The steel beam that carries a machine's console is a rectangular tube, open at both ends. This part closes an end for good, and one design should fit both.

- Tube: 100 x 50 mm outside, 5 mm wall, 7.5 mm outer corner radius, mild steel.
- The rear end is cut square. The front end is raked by 14°, which makes its opening 51.5 mm high outside.
- The ends are in plain sight and are painted with the beam.
- No load.
- Each closure carries two M3 x 6 button screws, 36 mm either side of its middle and 14 mm above it. They hold no other part.
- The part may not stand out beyond the tube's outline.
- 40 a year, two to a beam.

A closure for good, painted with the beam, is best welded, so the cap is the same mild steel as the tube: S235 sheet, 2 mm thick and laser-cut.

It is 98 x 48 mm. On the square end that leaves a 1 mm ledge all round, where the weld can lie without standing out beyond the tube. On the raked end the ledge grows to about 1.8 mm above and below, so the same cap fits. The tube's cavity is 90 x 40 mm, and the cap still laps the square end's wall by 4 mm. Corners of 6.5 mm follow the tube's 7.5 mm at the same distance. Two M3 threads lie 36 mm either side of the middle and 14 mm above it. They go right through the sheet, and the button screws close them.

CAD program (CadQuery, mm):

```python
"""Beam cap."""

import cadquery as cq

TUBE_R = 7.5
ARM_TUBE = (100, 50)
CAP_SHEET = 2
CAP_SCREWS = [(-36, 14), (36, 14)]

cap = (
    cq.Workplane("XY")
    .box(ARM_TUBE[0] - 2, ARM_TUBE[1] - 2, CAP_SHEET, centered=(True, True, False))
    .edges("|Z")
    .fillet(TUBE_R - 1)
)
holes = cq.Workplane("XY").pushPoints(CAP_SCREWS).circle(3 / 2).extrude(CAP_SHEET)

result = cap.cut(holes)
```
